On the side of a welding robot's elbow, a servo motor and its belt stand out from the casting. They need a cover against spatter, dust and knocks. Positions: x forward and z up from the elbow axis; depth is measured outward from the elbow's milled face.

- Motor: 60 square, from x = 96 to 204, centred at z = 200 and depth 33. Its plate reaches z = 146 to 254 at x = 204 to 208. To tension the belt, motor and plate slide up to 2.5 in or out. The pulley on its shaft is 47 across, and its end screw reaches x = 230.
- M4 threads in the elbow at (234, 221), (234, 179), (127, 263), (174, 263) and (170, 127).
- Up to x = 203, and to 224 below z = 117, a 2 mm plate lies under the cover and closes the part that overhangs the elbow. The motor's lead comes in through it at (76, 134).
- Ahead of x = 208, above z = 233 and below z = 167, the elbow's side is left as cast, 3 mm proud of the milled face. It ends at x = 247 and, at the bottom, at z = 121.
- Ahead of x = 244 stands a round housing, 158 across, about the line z = 200 at depth −60.
- It comes off for belt service. 200 a year.

Hot spatter rules out a thin plastic hood, and the shape curves in every direction, so the cover is a sand casting in A356 with 4 mm walls. At 200 a year a pattern and one core are affordable; a die is not.

The motor reaches a depth of 63, and 65.5 when it is slid fully out. A cover 70 deep would then leave only 0.5 mm between motor and wall, and a sand casting can be off by more than that. So the cover is 72 deep, which leaves 5 mm in the middle of the slide and 2.5 at its end. The cover's sides have draft, then curve in to the outer face.

Screws through the full depth would be 80 long. Instead the heads sit up to 32 down in counterbores, 40 from the joint, and M4 × 50 screws do. Their bosses are cast inside the walls.

The joint face is milled in two levels, the rear one 2 mm higher to take the closing plate. Ahead of x = 206 the rim is left as cast at a depth of 4, and clears the elbow's unmilled side by 1 mm and the closing plate by 2; this gap needs sealant too. At the front a notch clears the round housing by 1 mm, and is bedded in sealant. Two rough castings can use up 1 mm between them. Where they touch, the rim must be filed until the cover stands on its bosses.

At the two front corners the rim runs on past the end of the elbow's side, and the round housing falls away under it. The rim alone would leave a hole of about 7 × 16 above the housing and one of about 11 × 10 below it, too large for sealant. So each corner has a 4 mm web, flush with the rim, from the front wall back to x = 240.

A slit of about 4 × 19 would stay open too, from x = 203 to 222, between the closing plate's edge at z = 117 and the elbow's side at z = 121. A third such web covers it, from the lower wall up to z = 128, between x = 200 and the front wall. Its rear end rests on the closing plate.

The webs are filed and sealed like the rim. From x = 203 to 208, over the elbow's milled face, the sealant has 2 to 4 mm to fill. The core reaches in behind the webs, so its box needs a loose piece for each.

The part in CadQuery (millimetres):

```python
"""J4 motor cover. J3 is the elbow axis, and J4 the axis of the round housing.

x and z are the brief's. The elbow's milled face lies at y = -60, and depth runs from it toward -y.
"""

import math
import cadquery as cq

ELBOW_RISE = 200  # J3 to the J4 line
STOCK = 3  # machining stock on castings
DRAFT = math.tan(math.radians(1))
CASE_NEAR = -60
SHROUD_D = 158
SHROUD_FROM = 244
J4_MOTOR_X = 204
HOOD_FACE, HOOD_WALL = -132, 4  # the motor, slid fully out, keeps 2.5 from the wall
CLEAR = 4.5  # M4, ISO 273, medium


def block(u0, u1, v0, v1, radius=0):
    return [(u0, v0, radius), (u1, v0, radius), (u1, v1, radius), (u0, v1, radius)]


def inset(corners, by):
    """The same outline, drawn in by `by` all round."""
    spots = [cq.Vector(u, v, 0) for u, v, _ in corners]
    hand = math.copysign(1, sum(a.cross(b).z for a, b in zip(spots, spots[1:] + spots[:1])))
    moved = []
    for k, (_, _, radius) in enumerate(corners):
        a = (spots[k] - spots[k - 1]).normalized()
        b = (spots[(k + 1) % len(spots)] - spots[k]).normalized()
        place = spots[k] + cq.Vector(-a.y - b.y, a.x + b.x, 0) * (hand * by / (1 + a.dot(b)))
        moved.append((place.x, place.y, radius and max(radius - by * math.copysign(1, hand * a.cross(b).z), 0.5)))
    return moved


def contour(corners, y):
    """A closed wire through corners (x, z, radius), at depth y."""
    spots, bends = [cq.Vector(u, y, v) for u, v, _ in corners], []
    for k, (_, _, radius) in enumerate(corners):
        here = spots[k]
        if not radius:
            bends.append((here,))
            continue
        a = (spots[k - 1] - here).normalized()
        b = (spots[(k + 1) % len(spots)] - here).normalized()
        half = a.getAngle(b) / 2
        run, rise = radius / math.tan(half), radius / math.sin(half) - radius
        bends.append((here + a * run, here + (a + b).normalized() * rise, here + b * run))
    edges = []
    for bend, after in zip(bends, bends[1:] + bends[:1]):
        if len(bend) > 1:
            edges.append(cq.Edge.makeThreePointArc(*bend))
        if (bend[-1] - after[0]).Length > 1e-4:
            edges.append(cq.Edge.makeLine(bend[-1], after[0]))
    return cq.Wire.assembleEdges(edges)


def slab(x0, x1, z0, z1, start, end):
    """A rectangular block between two depths."""
    return cq.Workplane("XY", origin=(x0, start, z0)).box(x1 - x0, end - start, z1 - z0, centered=False)


def drafted(corners, parting, end):
    """An outline drawn away from the parting to the end, with draft."""
    sections = [contour(inset(corners, DRAFT * abs(y - parting)), y) for y in sorted((parting, end))]
    return cq.Workplane(obj=cq.Solid.makeLoft(sections, True))


HOOD_SCREWS = [(234, 221), (234, 179), (127, 263), (174, 263), (170, 127)]
HOOD_SEAT, HOOD_SWELL = 40, -97  # from the joint face to the screw heads; where the walls begin to curve in
HOOD_RIM = [(85, 274, 16), (85, 174, 70), (52, 130, 8), (116, 84, 8), (150, 107, 10), (216, 107, 14), (257, 158, 24), (257, 274, 26)]
HOOD_TOP = [(96, 246, 12), (96, 172, 70), (66, 133, 7), (116, 98, 7), (148, 119, 10), (206, 119, 12), (226, 160, 20), (226, 246, 14)]
HOOD_CHEEK = [(196, 168, 12), (196, 114, 12), (222, 114, 14), (262, 150, 12), (262, 168, 12)]
HOOD_JOINT = CASE_NEAR - STOCK - 1  # its rim clears the elbow's cast side; its bosses stand on the milled face
HOOD_WEBS = [(240, 270, 246, 280), (240, 270, 130, 154), (200, 236, 100, 128)]  # close the rim where the elbow's side ends; they run into the walls
HOOD_SUNK = CASE_NEAR - HOOD_SEAT - HOOD_FACE
HOOD_BACK = 2


def hood_body(wall):
    """Straight walls with draft, then a crown that curves in to the face."""
    levels = [(-50, 0)]
    for t in (0, 0.35, 0.7, 1, 1.25, math.pi / 2):
        levels.append((HOOD_SWELL + (HOOD_FACE + wall - HOOD_SWELL) * math.sin(t), 1 - math.cos(t)))
    sections = []
    for y, share in levels:
        corners = [[a + (b - a) * share for a, b in zip(rim, top)] for rim, top in zip(HOOD_RIM, HOOD_TOP)]
        by = wall * (1 - 0.7 * share) + 1.5 * DRAFT * (1 - share) * (HOOD_SWELL + 20 - y) - 0.5
        sections.append(contour(inset(corners, by), y))
    walls = cq.Workplane(obj=cq.Solid.makeLoft(sections[:2], True))
    return walls.union(cq.Workplane(obj=cq.Solid.makeLoft(sections[1:])))


def hood_cheek(wall):
    """The swell under its front screws, which runs back to the rim."""
    return drafted(inset(HOOD_CHEEK, wall), -50, HOOD_FACE + 7 + wall).faces("<Y").edges().fillet(9 - wall)


def screw_boss(x, z):
    start, end = HOOD_FACE - 1, CASE_NEAR + 1
    if z > 250:
        return drafted(block(x - 7, x + 7, z - 7, z + 27, 7), start, end)
    height = end - start
    return cq.Workplane(obj=cq.Solid.makeCone(8, 8 - DRAFT * height, height, cq.Vector(x, start, z), cq.Vector(0, 1, 0)))


# The webs and the screw bosses are left standing in the hollow.
hollow = hood_body(HOOD_WALL).union(hood_cheek(HOOD_WALL))
for web in HOOD_WEBS:
    hollow = hollow.cut(slab(*web, HOOD_JOINT - HOOD_WALL, CASE_NEAR + 1))
for x, z in HOOD_SCREWS:
    hollow = hollow.cut(screw_boss(x, z))

hood = hood_body(0).union(hood_cheek(0)).cut(hollow)

# A notch clears the J4 shroud; there its rim is bedded in sealant.
shroud = (
    cq.Workplane("XZ", origin=(0, 0, ELBOW_RISE))
    .polyline([(SHROUD_FROM - 2.5, 0), (SHROUD_FROM - 1, SHROUD_D / 2 + 1), (300, SHROUD_D / 2 + 1), (300, 0)])
    .close()
    .revolve(360, (0, 0, 0), (1, 0, 0))
)
hood = hood.cut(shroud)
for ends in ((90, ELBOW_RISE - 32), (ELBOW_RISE + 32, 300)):
    hood = hood.cut(drafted(block(J4_MOTOR_X + 2, 300, *ends), CASE_NEAR + STOCK + 1, HOOD_JOINT))

# The milled joint face, and its lower part behind the motor
hood = hood.cut(slab(-20, 330, 60, 300, CASE_NEAR, 0))
hood = hood.cut(slab(-20, J4_MOTOR_X + 3, 60, 300, CASE_NEAR - HOOD_BACK, 0))

# Screw holes, with the heads sunk from the front
hood = (
    hood.copyWorkplane(cq.Workplane("XZ", origin=(0, HOOD_FACE - 1, 0)))
    .pushPoints(HOOD_SCREWS)
    .cboreHole(CLEAR, 8, HOOD_SUNK + 1)
)

result = hood
```
